This part carries the 384 polypropylene wells of a single-use PCR plate. They are moulded into it afterwards and do not bond to it. Heights z are from the standing plane.

- Footprint: 127.76 x 85.48 mm, with a flange 2.41 mm high and at least 1.27 mm wide.
- Wells: 24 x 16 at 4.5 mm, centred. Each has a 3.0 mm bore, needs 0.3 mm of wall, and spreads to 4.1 mm above and below its seat. Rims lie at z 10.6 and stand 0.4 mm proud; tips at z 1.1.
- Cycler block inside: 119 x 77 mm, top at z 5.1, corners cut 5 mm at column 24 only. A reversed plate must not enter.
- Stacked plates: tips stay 0.2 mm above the rims below.

Film peel pulls 40 N on one column of 16. Range -80 to 120 °C, 24 g at most, 1,000,000 a year.

The grid must stay flat and true when hot, so I choose polycarbonate, injection moulded with 2° of draft.

The deck's top lies at z 10.2. I estimate up to 39 MPa in a 2 mm deck under the peel, to be tested; 1.5 mm would see 69 MPa and yield. At 3 mm the part would exceed 24 g.

Each hole is 3.8 mm at the faces and 3.6 mm at half depth. The waist and the well's spread ends lock it both ways, and pins from both mould halves can form it.

Cut corners at column 24 stop a reversed plate on the block's square corners.

Tips 0.2 mm above the rims below mean a stack pitch of 9.7 mm, so eight pads in the cored foot end at z 0.5 and stand on the next deck. Reliefs in the foot's rim beside them let air in on a flat bench.

Gates and ejectors get 0.1 mm deep seats on the deck's margin. The long walls carry four dimples each.

CAD program (FreeCAD, mm):

```python
"""Frame."""

import FreeCAD as App
import Part
from FreeCAD import Vector
from math import radians, sin, sqrt, tan

LENGTH, WIDTH, CORNER_R = 127.76, 85.48, 3.18  # ANSI/SLAS 1 footprint
FOOT_H = 2.41  # ANSI/SLAS 3 short flange
COLUMNS, ROWS, PITCH = 24, 16, 4.5  # ANSI/SLAS 4: centred, so A1 lies 12.13 and 8.99 from the edges
CUT = 6.3  # the corners at A24 and P24 key the plate to its cycler block
DECK_TOP = 10.2
DECK_T, WALL = 2, 1.4  # the webs between the holes bear a film peeled off a whole column
DECK_MID = DECK_TOP - DECK_T / 2
STEP = 1.6  # from the footprint in to the skirt
DRAFT = 2
FOOT_R, DECK_R, ROOT_R = 0.9, 0.2, 0.3
INSIDE_R, INSIDE_CORNER_R = 0.3, 1  # small, so that the deck's edge doesn't sink
HOLLOW_H = 1.2  # cores out the foot
RECESS_H = 0.5  # takes the next plate's deck with 0.25 of play; the tips stay 0.2 above that plate's rims, clear of its film
PAD_L = 10  # a pad behind each relief stands on that deck
RELIEF_L, RELIEF_X, RELIEF_Y = 11.5, 40, 20  # two under each side of the foot
RELIEF_DRAFT = 10
MARK_DEPTH = 0.1  # of ejector and gate marks
END_MARK_D, END_MARK_X = 4, 57.4
SIDE_MARK_D, SIDE_MARK_X, SIDE_MARK_Y = 2, 4.5, 36.6
GATE_MARK_D, GATE_X, GATE_Y = 2, 27, 37.8
DIMPLE_W, DIMPLE_H, DIMPLE_XS, DIMPLE_Z = 1.2, 2, (-49, -15, 15, 49), 6.5
DIMPLE_DEPTH, DIMPLE_DRAFT = 0.35, 5
HOLE_D, WAIST_D = 3.8, 3.6  # the waist locks the well both ways, and leaves a collar that takes up the hole's error of place


def rounded(corners, radii):
    """A closed wire round the corners, each rounded to its radius (0 leaves it sharp)."""
    count = len(corners)
    bends = []
    for i, (corner, radius) in enumerate(zip(corners, radii)):
        back = (corners[i - 1] - corner).normalize()
        ahead = (corners[(i + 1) % count] - corner).normalize()
        inward = (back + ahead).normalize()
        half = back.getAngle(ahead) / 2
        reach = radius / tan(half)
        bends.append((corner + back * reach, corner + inward * (radius / sin(half) - radius), corner + ahead * reach))
    edges = []
    for i, (start, middle, end) in enumerate(bends):
        if radii[i] > 0:
            edges.append(Part.Arc(start, middle, end).toShape())
        edges.append(Part.makeLine(end, bends[(i + 1) % count][0]))
    return Part.Wire(edges)


def outline(inset, z, lean=0):
    """The footprint, drawn in by inset, at height z; lean draws it in further, about the same corner centres."""
    radius = max(CORNER_R - inset, INSIDE_CORNER_R) - lean
    inset += lean
    x, y = LENGTH / 2 - inset, WIDTH / 2 - inset
    cut = CUT - inset * (2 - sqrt(2))
    corners = [(-x, -y), (x - cut, -y), (x, cut - y), (x, y - cut), (x - cut, y), (-x, y)]
    return rounded([Vector(px, py, z) for px, py in corners], [radius] * 6)


def drafted(inset, z, height):
    """A block on the outline at height z, narrowing upward."""
    top = outline(inset, z + height, height * tan(radians(DRAFT)))
    return Part.makeLoft([outline(inset, z), top], True, True)


def level(part, z):
    """The flat face at height z."""
    return [f for f in part.Faces if f.BoundBox.ZMin > z - 0.01 and f.BoundBox.ZMax < z + 0.01][0]


def bar(x, length, base, tip, reach, radius=0):
    """A trapezoidal bar along Y, length wide at height base and narrower at height tip."""
    lean = abs(tip - base) * tan(radians(RELIEF_DRAFT))
    corners = [
        Vector(x - length / 2, -reach, base),
        Vector(x + length / 2, -reach, base),
        Vector(x + length / 2 - lean, -reach, tip),
        Vector(x - length / 2 + lean, -reach, tip),
    ]
    return Part.Face(rounded(corners, [0, 0, radius, radius])).extrude(Vector(0, 2 * reach, 0))


def grid(dx, dy, columns, rows):
    """The points of a grid centred on the origin."""
    return [
        Vector((i - (columns - 1) / 2) * dx, (j - (rows - 1) / 2) * dy, 0)
        for i in range(columns)
        for j in range(rows)
    ]


def well_grid():
    return grid(PITCH, PITCH, COLUMNS, ROWS)


def gate_grid():
    return grid(2 * GATE_X, 2 * GATE_Y, 2, 2)


def slot(x, y, growth=0):
    """The upright outline of a dimple, grown all round."""
    r = DIMPLE_W / 2 + growth
    low = DIMPLE_Z - (DIMPLE_H - DIMPLE_W) / 2
    high = DIMPLE_Z + (DIMPLE_H - DIMPLE_W) / 2
    return Part.Wire([
        Part.makeLine(Vector(x + r, y, low), Vector(x + r, y, high)),
        Part.Arc(Vector(x + r, y, high), Vector(x, y, high + r), Vector(x - r, y, high)).toShape(),
        Part.makeLine(Vector(x - r, y, high), Vector(x - r, y, low)),
        Part.Arc(Vector(x - r, y, low), Vector(x, y, low - r), Vector(x + r, y, low)).toShape(),
    ])


def dimples(length):
    """The four upright dimples of the skirt wall at row P, drawn outward from their floors."""
    floor = WIDTH / 2 - STEP - (DIMPLE_Z - FOOT_H) * tan(radians(DRAFT)) - DIMPLE_DEPTH
    growth = length * tan(radians(DIMPLE_DRAFT))
    return Part.makeCompound([
        Part.makeLoft([slot(x, -floor), slot(x, -floor - length, growth)], True, True) for x in DIMPLE_XS
    ])


cone = Part.makeCone(WAIST_D / 2, HOLE_D / 2, DECK_T / 2)
hole = cone.fuse(cone.mirror(Vector(0, 0, 0), Vector(0, 0, 1)))

# Foot, skirt and deck
foot = drafted(0, 0, FOOT_H)
foot = foot.makeFillet(FOOT_R, level(foot, FOOT_H).OuterWire.Edges)
skirt = drafted(STEP, FOOT_H, DECK_TOP - FOOT_H)
skirt = skirt.makeFillet(DECK_R, level(skirt, DECK_TOP).OuterWire.Edges)
frame = foot.fuse(skirt)
ledge = level(frame, FOOT_H)
root = [e for w in ledge.Wires if not w.isSame(ledge.OuterWire) for e in w.Edges]
frame = frame.makeFillet(ROOT_R, root)

# Hollow under the foot
hollow = drafted(STEP, 0, HOLLOW_H)
hollow = hollow.makeFillet(INSIDE_R, level(hollow, HOLLOW_H).OuterWire.Edges)
frame = frame.cut(hollow)

# Reliefs in the foot let air under the plate on a flat bench; a stacking pad lies behind each
for turn, at, across in ((0, RELIEF_X, WIDTH), (90, RELIEF_Y, LENGTH)):
    reliefs = [bar(x, RELIEF_L, 0, RECESS_H, across, ROOT_R) for x in (-at, at)]
    pads = [bar(x, PAD_L, HOLLOW_H, RECESS_H, (across - STEP) / 2) for x in (-at, at)]
    frame = frame.cut([s.rotated(Vector(0, 0, 0), Vector(0, 0, 1), turn) for s in reliefs])
    frame = frame.fuse([s.rotated(Vector(0, 0, 0), Vector(0, 0, 1), turn) for s in pads])
    frame = frame.removeSplitter()

# Room for the cycler block
room = drafted(STEP + WALL, RECESS_H, DECK_TOP - DECK_T - RECESS_H)
room = room.makeFillet(INSIDE_R, level(room, DECK_TOP - DECK_T).OuterWire.Edges)
frame = frame.cut(room)

# Dimples in the long skirt walls
row = dimples(STEP)
frame = frame.cut(row.Solids + row.mirror(Vector(0, 0, 0), Vector(0, 1, 0)).Solids)

# Seats of the frame's ejectors under the deck, and of its four valve gates on top
under = Vector(0, 0, DECK_TOP - DECK_T)
marks = [
    Part.makeCylinder(END_MARK_D / 2, MARK_DEPTH, p + under)
    for p in grid(2 * END_MARK_X, (ROWS - 1) * PITCH / 2, 2, 3)
]
marks += [
    Part.makeCylinder(SIDE_MARK_D / 2, MARK_DEPTH, p + under)
    for p in grid(2 * SIDE_MARK_X, 2 * SIDE_MARK_Y, 2, 2)
]
marks += [
    Part.makeCylinder(GATE_MARK_D / 2, MARK_DEPTH, p + Vector(0, 0, DECK_TOP - MARK_DEPTH))
    for p in gate_grid()
]
frame = frame.cut(marks)

# Waisted holes for the wells
frame = frame.cut([hole.translated(p + Vector(0, 0, DECK_MID)) for p in well_grid()])

result = frame
Part.show(result)
```
